This is the level member under the seat of a weight bench. Datum is its front end, which is welded square to an upright flange that is bolted to the front post.

- Its rear end meets a strut of 50.8 mm square tube that falls at 48°. The two centrelines cross 417 from the datum, and the joint is welded all round.
- The seat board lies on the beam's flat top. An M8 screw comes up through the beam into it, 110 from the datum.
- A second M8 screw crosses the beam sideways at mid-height, 270 from the datum, and clamps a seat bracket on each flank.
- Both screws clamp through steel spacers, 12.7 in diameter. These are pushed in from below and from one side, and stop against the far wall.

User and barbell can bend the beam with 0.68 kN·m, about 360 from the datum. It is used indoors and painted after welding. We build 20,000 a year.

I use the strut's own section, 50.8 mm square tube with a 2 mm wall, in S235. Equal sections meet edge to edge at the knee when each is cut at half the angle, so the rear end is mitred at 24°, with the top side the longer.

The section modulus is about 5,800 mm³, and 0.68 kN·m gives 117 MPa, half of yield. The flat top and flanks seat the board and brackets directly.

Each screw gets two different holes. The near wall is opened to 13 mm, so the spacer slides in after painting. The far wall has only 9 mm, so the spacer stops against it and the screw passes on. The vertical pair weakens top and bottom, but it sits near the front, where the bending is about a third of the peak.

The beam is sawn, drilled in a jig, welded into the seat frame and powder coated with it.

The model, in FreeCAD:

```python
"""Seat beam, stood on end: the front end is at z = 0, and the top faces -x."""

from math import cos, radians, sin, tan

import FreeCAD as App
import Part
from FreeCAD import Vector

SHEET, PLATE = 3.04, 4.76  # 11 gauge and 3/16 in
WALL = 2
TUBE = 50.8
M8_HOLE = 9
SPACER_HOLE = 13
BASE_H = 69.85
BASE_REACH = 310
FOOT_T = 12.7
BASE_TOP = FOOT_T + BASE_H
POST_X = -1085
BEAM_TOP, BEAM_FALL = 458, 48
BEAM_Z, BEAM_FRONT = BEAM_TOP - TUBE / 2, POST_X + TUBE / 2 + PLATE
STRUT_L = (BEAM_Z - BASE_TOP - SHEET) / sin(radians(BEAM_FALL))
STRUT_AHEAD = 15.5
KNEE_X = -BASE_REACH - STRUT_AHEAD - STRUT_L * cos(radians(BEAM_FALL))
BRACKET_X = -785
SEAT_SCREW_X = -945


def rounded_bar(w, length, radius):
    """A square bar along z with its long edges rounded."""
    bar = Part.makeBox(w, w, length, Vector(-w / 2, -w / 2, 0))
    long_edges = [
        e for e in bar.Edges if abs(e.tangentAt(e.FirstParameter).z) > 0.9
    ]
    return bar.makeFillet(radius, long_edges)


def box_section(w, length, wall=WALL):
    """A length of square tube along z."""
    bore = rounded_bar(w - 2 * wall, length, wall)
    return rounded_bar(w, length, 2 * wall).cut(bore)


def screw_hole(start, direction):
    """A screw hole through both walls, opened up for a spacer in the first."""
    screw = Part.makeCylinder(M8_HOLE / 2, 2 * TUBE, start, direction)
    spacer = Part.makeCylinder(SPACER_HOLE / 2, 2 * WALL, start, direction)
    return screw.fuse(spacer)


length = KNEE_X - BEAM_FRONT

# the mitre leans its cut about y
rise = TUBE * tan(radians(BEAM_FALL / 2))
mitre = Part.Face(Part.makePolygon([
    Vector(-TUBE, -TUBE, length + rise),
    Vector(TUBE, -TUBE, length - rise),
    Vector(TUBE, -TUBE, length + TUBE),
    Vector(-TUBE, -TUBE, length + TUBE),
    Vector(-TUBE, -TUBE, length + rise),
])).extrude(Vector(0, 2 * TUBE, 0))

beam = box_section(TUBE, length + TUBE / 2).cut(mitre)
beam = beam.cut(
    screw_hole(Vector(TUBE / 2, 0, SEAT_SCREW_X - BEAM_FRONT), Vector(-1, 0, 0))
)
beam = beam.cut(
    screw_hole(Vector(0, -TUBE / 2, BRACKET_X - BEAM_FRONT), Vector(0, 1, 0))
)

result = beam
Part.show(result)
```
